At the ends of its swing a robot's arm is caught by steel tubes that fold. Your block holds the two tubes on the shoulder gearbox, and it must outlive them.

Datum: the gearbox's axis and its flange face. The flange offers three M12 screw places at radius 226 (0° and ±15°), which go through it into the arm, and four reamed 16 mm dowel holes at radius 224 (±7.5° and ±22.5°), whose pins stand 22 mm out. The flange ends at radius 239. A barrel of 210 mm radius rises inside them, and the next casting passes 50 mm above the face.

Each tube is 32 mm thick, with an M10 stud 13 long. With its buffer it measures 72 mm, and lies on a chord of a 240 mm radius, 28 mm above the face; the tips are at ±44°. A folding tube pushes with 147 kN, from either side. Quantity: 1,500 a year.

A curved block with two slanted ends, in steel, would waste much metal if milled from solid. I have it investment-cast, then faced, drilled, reamed and tapped.

It spans radii 211 to 258 and is 45 mm high. That clears the barrel by 1 mm and the casting above by 5, and backs the whole end of each tube. Each end face stands square to its tube. An M10 thread there lets a folded tube be unscrewed while the block stays on.

The push runs along the tube, 62 mm outside the middle of the four dowels, so it also twists the block on them. The nearest dowel then takes 73 kN, which is 364 MPa in shear at 16 mm, without counting friction; a hardened pin bears some 700. Their holes are 16.2 mm, within a 0.05 mm zone, so that all four pins go in. The push also tips the block with 147 kN × 28 mm = 4.1 kN m, slantwise over the flange's rim. Along the push the rim, less its 1 mm chamfer, lies only 28 mm beyond the middle of the three M12 screws. Of class 10.9 and tightened to 60 kN each, they hold 180 kN × 28 mm = 5.0 kN m that way: enough, but not by much. Their heads are sunk to clear the casting.

CAD program (CadQuery, mm):

```python
"""A2 stop block."""

import math
import cadquery as cq


def polar(r, angle):
    return r * math.cos(math.radians(angle)), r * math.sin(math.radians(angle))


COARSE = 1.5  # M10
CLEARANCE = 13.5  # M12
CAP_HEAD = 18  # ISO 4762: head
DOWEL, DOWEL_SUNK = (16, 40), 18  # ISO 8734: diameter and length, and the depth in the flange
DOWEL_PLAY = 0.2

INNER, OUTER, HEIGHT = 211, 258, 45
R, RISE, TIP = 240, 28, 44
LENGTH = 66  # a tube folds by 37 at 147 kN and takes 5.4 kJ
BUFFER_H = 6
CRUSH_STUD = 13


def stop_lean(r):
    """A tube lies on a chord of the circle that its tip runs on, so many degrees off the tangent."""
    return math.degrees(math.asin((LENGTH + BUFFER_H) / 2 / r))


def seat_corner(r, way):
    """The point at radius r on the flat that a tube stands on."""
    return polar(r, way * (TIP - stop_lean(R) - stop_lean(r)))


def crush_seat(way):
    normal = polar(1, way * (TIP - stop_lean(R) + 90))
    return cq.Plane(origin=(*seat_corner(R, way), RISE), xDir=(0, 0, 1), normal=(*normal, 0))


A2_STOP_SCREWS = [polar(226, a) for a in (-15, 0, 15)]
A2_STOP_DOWELS = [polar(224, a) for a in (-22.5, -7.5, 7.5, 22.5)]


def drill(body, planes, d, depth, pitch=0):
    """Cuts a row of holes; a tap drill goes three pitches deeper than its thread."""
    core, bottom = (d - pitch) / 2, -depth - 3 * pitch
    thread = [(d / 2, -depth), (core, -depth)] if pitch else []
    side = [(0, 1), (d / 2, 1), *thread, (core, bottom), (0, bottom - 0.6 * core)]
    bit = cq.Workplane("XZ").polyline(side).close().revolve(360, (0, 0), (0, 1)).val()
    for plane in planes:
        body = body.cut(cq.Workplane(obj=bit.moved(cq.Location(plane))))
    return body


block = (
    cq.Workplane("XY")
    .moveTo(*seat_corner(INNER, -1))
    .lineTo(*seat_corner(OUTER, -1))
    .threePointArc((OUTER, 0), seat_corner(OUTER, 1))
    .lineTo(*seat_corner(INNER, 1))
    .threePointArc((INNER, 0), seat_corner(INNER, -1))
    .close()
    .extrude(HEIGHT)
    .faces(">Z")
    .workplane(origin=(0, 0, 0))
    .pushPoints(A2_STOP_SCREWS)
    .cboreHole(CLEARANCE, CAP_HEAD + 1, 12 + 0.5)
)

dowel_seats = [cq.Plane(origin=(x, y, 0), xDir=(1, 0, 0), normal=(0, 0, -1)) for x, y in A2_STOP_DOWELS]
block = drill(block, dowel_seats, DOWEL[0] + DOWEL_PLAY, DOWEL[1] - DOWEL_SUNK + 1)
block = drill(block, [crush_seat(way) for way in (1, -1)], 10, CRUSH_STUD + 3, COARSE)

result = block
```
